We need the piece that ends a robot's waist travel when control is lost. It hangs from the turning turret and meets a tongue on the fixed base.

Heights are from the floor.
- Turret: a 50 mm socket, its axis upright and 295 mm from the waist axis, open at 256 and closed at 336. An 8 mm dowel crosses it radially at 324.
- Base: the tongue is about 19 mm wide where they meet, with its top at 180. At ±175° of travel the socket's axis is still 25.7 mm to the side of the tongue's middle, and nothing may touch.
- A box on the base, 128 high, passes underneath.

The loaded arm arrives with 3.7 kJ. Base and turret must survive; this piece may be scrapped. Indoors, splashes. 400 a year.

The post has to be the part that gives, so I want a ductile steel that bends a long way: S355 bar, turned, cross-drilled and blackened.

It hangs on the dowel through a 9 mm hole and can swing. Pushed by the tongue, it crushes its rubber ring and trails until its 40 mm shank lies on the socket's mouth, about 4° over. From there it is a cantilever. The tongue's top edge pushes 76 mm below the mouth, so the shank yields at about 40³/6 × 355 / 76 = 50 kN. At that load the 3.7 kJ would take 3.7 / (50 × 0.076) = 0.97 rad, or 56° of bending, and the post's end slips off the tongue at about 54°. So I count on the steel hardening as it bends: at its tensile strength of 470 MPa it would take some 42°. That needs a crash test.

The lower end is only 28 mm in diameter. At 175° this leaves 2 mm beside the tongue, where 40 mm would strike it. But 0.6° of swing closes that gap, and braking near the end of travel would swing a free post further. So a ring of solid nitrile rubber, 40 Shore A, 40 mm inside, 50 mm outside and 20 mm high, keeps it upright. The ring is slid up over the post once that hangs on its dowel, and glued into the socket's mouth. Even if the waist stops from 90° a second in 0.05 s, the 1.7 kg post presses on the ring with only 21 N. The ring then gives 0.1 mm, and with the head's 0.35 mm of play the post's end moves 1.1 mm of the 2. Soft foam gives ten times as much, and the post would strike. In a crash the ring is crushed: as the shank yields, it bears on the mouth with 50 × 144 / 68 = 106 kN. A new post gets a new ring. The post ends at 133, 5 mm above the box. Its 49.3 mm head centres it loosely in the socket.

The part in CadQuery (millimetres):

```python
"""Stop post."""

import cadquery as cq

BOX_TOP = 128
STOP_SEAT = (50, 336)
POST_PIVOT = 324
POST_DOWEL = (8, 80)

shank = 28 / 2
body = 40 / 2
head = (STOP_SEAT[0] - 0.7) / 2
bottom, shoulder, top = BOX_TOP + 5, 190, STOP_SEAT[1] - 3
head_bottom, head_top = POST_PIVOT - 6, POST_PIVOT + 6

# A rubber ring, 40 x 50 x 20, is glued into the socket's mouth round the shank and keeps the post upright; it is not drawn
post = (
    cq.Workplane("XZ")
    .polyline([
        (0, bottom),
        (shank - 2, bottom),
        (shank, bottom + 2),
        (shank, shoulder),
        (body - 0.5, shoulder),
        (body, shoulder + 0.5),
        (body, head_bottom),
        (head - 2, head_bottom),
        (head, head_bottom + 2),
        (head, head_top - 2),
        (head - 2, head_top),
        (body, head_top),
        (body, top - 1),
        (body - 1, top),
        (0, top),
    ])
    .close()
    .revolve(360, (0, 0), (0, 1))
)

# Hole for the dowel
dowel_hole = (
    cq.Workplane("YZ", origin=(0, 0, POST_PIVOT))
    .circle((POST_DOWEL[0] + 1) / 2)
    .extrude(STOP_SEAT[0] / 2, both=True)
)

result = post.cut(dowel_hole)
```
